This cover closes the electronics end of a robot arm's joint, keeps out dust and splashes (IP64), and takes knocks in rental use at 0 to 40 °C. It sits on a housing rim 122 mm across outside and 113 mm inside, cut at a 21° slant, with a 3 mm foam seal between them that must be squeezed to 2 mm. Measured along the axis from the rim's centre, leads inside rise to 37 mm, and three M3 threaded posts stand 52 mm off the axis: two end at 35 mm, 60° either side of the rim's highest point, and one ends at 9 mm, over its lowest point. Their screws have nylon sealing washers under the heads, 6 mm across and 0.5 mm thick; 1,500 covers are needed a year.

At 1,500 a year a mould pays, and ABS takes knocks. The wall is 2.5 mm with 1.2° of draft, and the ceiling lies 39.5 mm above the rim's centre, 2.5 mm over the leads.

Each screw sits in a well whose 2.5 mm floor rests on its post, so the posts set the seal's squeeze. The low post would need a well 30.5 mm deep. A sloping facet on that side cuts this to 8.5 mm at the screw's centre.

Six ribs run down the wall and end in tongues that reach 4 mm into the housing. They stand 0.3 mm inside its bore and guide the cover on. The screws then centre it, as their 3.4 mm holes leave them only 0.2 mm of play all round.

Draft draws the wall in by 1.1 mm at the rim's high side. A bead 0.8 mm proud brings the edge back to a radius of 60.9 mm there, almost flush with the housing's 61 mm.

The part in FreeCAD (millimetres):

```python
"""Large cap. z runs along the joint's axis; the rim's centre lies at z = 114, and the rim is highest toward +x."""

import math
import FreeCAD as App
import Part
from FreeCAD import Vector

CLEAR = {2: 2.4, 2.5: 2.9, 3: 3.4, 4: 4.5, 6: 6.6, 8: 9}
od, wall, top = 122, 4.5, 156
seam_z, seam_slant, cap_wall, cap_edge, bead, facet_x, facet_z = 114, 21, 2.5, 5, 5, 41, 116
cap_screw_r, boss_od, cap_hole, cap_posts = 52, 10.5, 6.6, (60, 34)
plate_z, plate = 82, 7
plate_top = plate_z + plate
GASKET_GAP = 2
CAP_SCREW = 3
CAP_DRAFT = 1.2
CAP_SCREW_ANGLES = (60, 300, 180)  # the last one lies in the facet
CAP_RIB_ANGLES, CAP_TONGUE = (40, 125, 155, 205, 235, 320), 4  # the ribs end in tongues that guide the cap into the housing
RIB_DRAFT = 0.6
X, Z = Vector(1, 0, 0), Vector(0, 0, 1)


def polar(r, angle, z=0):
    return Vector(r * math.cos(math.radians(angle)), r * math.sin(math.radians(angle)), z)


def tan(angle):
    return math.tan(math.radians(angle))


def upright(r, angle, z):
    """A place round the axis, looking up."""
    return App.Placement(polar(r, angle, z), App.Rotation(Z, angle))


def plane(origin, normal, lift=0):
    turn = App.Rotation(Z, normal)
    return App.Placement(origin + turn.multVec(Z * lift), turn)


def above(place):
    """A block that fills the space above a plane."""
    return Part.makeBox(400, 400, 200, Vector(-200, -200, 0)).transformed(place.toMatrix())


def frustum(low, high, height):
    """A drafted bar; low and high give its start and end in x and its half width in y."""
    (x1, x2, y), (top_x1, top_x2, top_y) = low, high
    bar = Part.makeWedge(x1, 0, -y, -top_y, top_x1, x2, height, y, top_y, top_x2)
    return bar.rotated(Vector(), X, 90)


def seam_plane(lift=0):
    """The slanted face between housing and cap."""
    return plane(Vector(0, 0, seam_z), Vector(-tan(seam_slant), 0, 1), lift)


def cap_post_tops():
    return [plate_top + cap_posts[a == 180] for a in CAP_SCREW_ANGLES]


def cap_dome(inset):
    """The cap's drafted drum with its facet and rounded edges; inset by the wall, it is the room inside."""
    low = seam_z - od / 2 * tan(seam_slant) - 4
    r = od / 2 + 0.2 - inset
    height = top - inset - low
    facet = plane(Vector(-facet_x, 0, top), Vector(facet_z - top, 0, od / 2 - facet_x), -inset)
    dome = Part.makeCone(r, r - height * tan(CAP_DRAFT), height, Vector(0, 0, low))
    rim = [e for e in dome.Edges if e.CenterOfMass.z > top - inset - 0.1]
    dome = dome.makeFillet(cap_edge - inset, rim)
    dome = dome.cut(above(facet)).removeSplitter()
    slanted = [f for f in dome.Faces if isinstance(f.Surface, Part.Plane) and abs(f.Surface.Axis.z) < 0.9]
    return dome.makeFillet(cap_edge - inset - 0.7, slanted[0].Edges)


def cap_skin(lift=GASKET_GAP):
    """The cap's outside: dome, bead along the seam, and three screw wells."""
    low = seam_z - od / 2 * tan(seam_slant) - 4
    r = od / 2 + 1
    band = Part.makeCone(r, r - (top - low) * tan(CAP_DRAFT), top - low, Vector(0, 0, low))
    band = band.cut(above(seam_plane(bead)))
    skin = cap_dome(0).fuse(band).removeSplitter()
    skin = skin.common(above(seam_plane(lift)))
    for a, z in zip(CAP_SCREW_ANGLES, cap_post_tops()):
        well = Part.makeCone(cap_hole / 2, cap_hole / 2 + (top - z) * tan(CAP_DRAFT), top - z,
                             polar(cap_screw_r, a, z + cap_wall))
        skin = skin.cut(well)
    return skin


def cap_room():
    """The room under the cap, round its three bosses."""
    room = cap_dome(cap_wall)
    for a, z in zip(CAP_SCREW_ANGLES, cap_post_tops()):
        r, height = boss_od / 2, top - z
        top_r = r + height * tan(CAP_DRAFT)
        boss = Part.makeCone(r, top_r, height, Vector(), Z, 180).rotated(Vector(), Z, 90)
        boss = boss.fuse(frustum((0, boss_od, r), (0, boss_od, top_r), height)).removeSplitter()
        room = room.cut(boss.transformed(upright(cap_screw_r, a, z).toMatrix()))
        room = room.fuse(Part.makeCylinder(CLEAR[CAP_SCREW] / 2, cap_wall, polar(cap_screw_r, a, z)))
    return room.removeSplitter()


def cap_ribs():
    """Ribs down the wall. Each goes on past the seam as a tongue with a lead-in, 0.3 inside the housing's cast bore."""
    thick, outer = cap_wall - 0.5, od / 2 - wall - 0.3

    def bar(length, height):
        grow = height * tan(RIB_DRAFT)
        return frustum((0, length, thick / 2), (-grow, length + grow, thick / 2 + grow), height)

    tongue = bar(thick, 2.5 * CAP_TONGUE)
    lead_in = [e for e in tongue.Edges if e.CenterOfMass.z < 0.01 and e.CenterOfMass.x > thick - 0.01]
    tongue = tongue.makeChamfer(0.8, lead_in)
    room = cap_dome(cap_wall / 2).common(above(seam_plane(GASKET_GAP)))
    ribs = []
    for a in CAP_RIB_ANGLES:
        tip = upright(outer - thick, a, seam_z + polar(outer, a).x * tan(seam_slant) - CAP_TONGUE).toMatrix()
        rib = bar(2 * wall, od).transformed(tip).common(room)
        ribs.append(rib.fuse(tongue.transformed(tip)).removeSplitter())
    return ribs


lid = cap_skin().cut(cap_room())
lid = lid.fuse(cap_ribs()).removeSplitter()

result = lid
Part.show(result)
```
